Piston for a double-acting grapple cylinder, 100 mm bore. Datum: the rod's inner end.

- The rod has an M40 × 2 thread for 40 mm, then a 42 mm seat with an O-ring at 48 to 51 mm, and a 60 mm shoulder at 55 mm.
- Seal: bought, 100 × 86 mm, for a groove 10 mm wide. Guide band: bought, split, 100 × 97 mm, 16 mm wide.
- Steel stops outside the cylinder end the stroke, so the piston never strikes cap or gland.

At 350 bar it pushes 275 kN to close and pulls 176 kN to open, thousands of times a week, with shocks. It must not unscrew, yet a workshop must be able to take it off for new seals. 120 a year.

Closing pushes the piston against the rod's shoulder; opening hangs it on the thread. Oil then also gets between piston and shoulder, as far as the O-ring, so the thread holds 35 MPa on the whole ring from 42 to 100 mm: 226 kN, of which the rod passes on 176 kN. Over some 38 mm of M40 × 2, counting half the cylinder's area, 226 kN gives 101 MPa in shear. C45 carries that and turns cleanly, so I make grooves, bore and thread in one chucking and they run true to each other.

The length is 55 mm, to the shoulder. The outside is 99.6 mm, 0.2 mm clear all round, so the guide band touches the bore and the steel doesn't. The band lies at 8 to 24 mm and the seal at 32 to 42 mm. Beyond the thread a plain 42 mm bore covers the rod's O-ring, since oil would otherwise creep along the thread.

An M8 set screw bears on the rod's thread through a brass pad and locks the piston. Its hole lies under the guide band, well away from the seal. On the bare thread the screw would bruise the crests, and the piston could jam on its way off. The pad is 6.5 mm across and 3 mm thick, and goes in ahead of the screw once the piston is on the rod; a screw 25 mm long then still ends 0.5 mm below the floor of the band's groove. The pad is a loose piece, and the M8 hole runs right through to the rod's thread, so it takes pad and screw alike. Two 8 mm holes in the end face take a pin spanner for removal.

The part in CadQuery (millimetres):

```python
"""Piston."""

import cadquery as cq

LEAD = 1  # lead-in chamfer
BORE = 100
PISTON_L = 55
PISTON_THREAD = (40, 2)
PISTON_SEAT_D = 42


def ring(inside, outside, z0, z1):
    """A ring or groove about z, by its diameters."""
    return cq.Workplane("XY", origin=(0, 0, z0)).circle(outside / 2).circle(inside / 2).extrude(z1 - z0)


def drilled(d, depth):
    """A drilled hole up from the origin, with its drill point."""
    return (
        cq.Workplane("XZ")
        .polyline([(0, 0), (d / 2, 0), (d / 2, depth), (0, depth + 0.3 * d)])
        .close()
        .revolve(360, (0, 0, 0), (0, 1, 0))
    )


ROD_THREAD_L = 40
PISTON_SEAL, PISTON_GUIDE = (86, BORE, 32, 42), (97, BORE, 8, 24)
PISTON_LOCK_Z, PISTON_WALL = sum(PISTON_GUIDE[2:]) / 2, (BORE - PISTON_THREAD[0]) / 2 + 2


def piston_blank():
    """Threads are plain, at their major diameter."""
    return (
        cq.Workplane("XY")
        .circle(BORE / 2 - 0.2)
        .circle(PISTON_THREAD[0] / 2)
        .extrude(PISTON_L)
        .faces(">Z")
        .workplane(origin=(0, 0, PISTON_L))
        .hole(PISTON_SEAT_D, PISTON_L - ROD_THREAD_L)
        .faces(">Z")
        .edges()
        .chamfer(LEAD)
        .faces("<Z")
        .edges(cq.selectors.RadiusNthSelector(-1))
        .chamfer(LEAD)
        .cut(ring(*PISTON_SEAL))
        .cut(ring(*PISTON_GUIDE))
    )


piston = piston_blank()
for side in (-1, 1):
    piston = piston.cut(drilled(8, 8).translate((0, side * 37, 0)))

# The M8 hole takes a loose brass pad, 6.5 across and 3 thick, and then the set screw.
lock_hole = cq.Workplane("YZ", origin=(BORE / 2, 0, PISTON_LOCK_Z)).circle(8 / 2).extrude(-PISTON_WALL)
piston = piston.cut(lock_hole)

result = piston
```
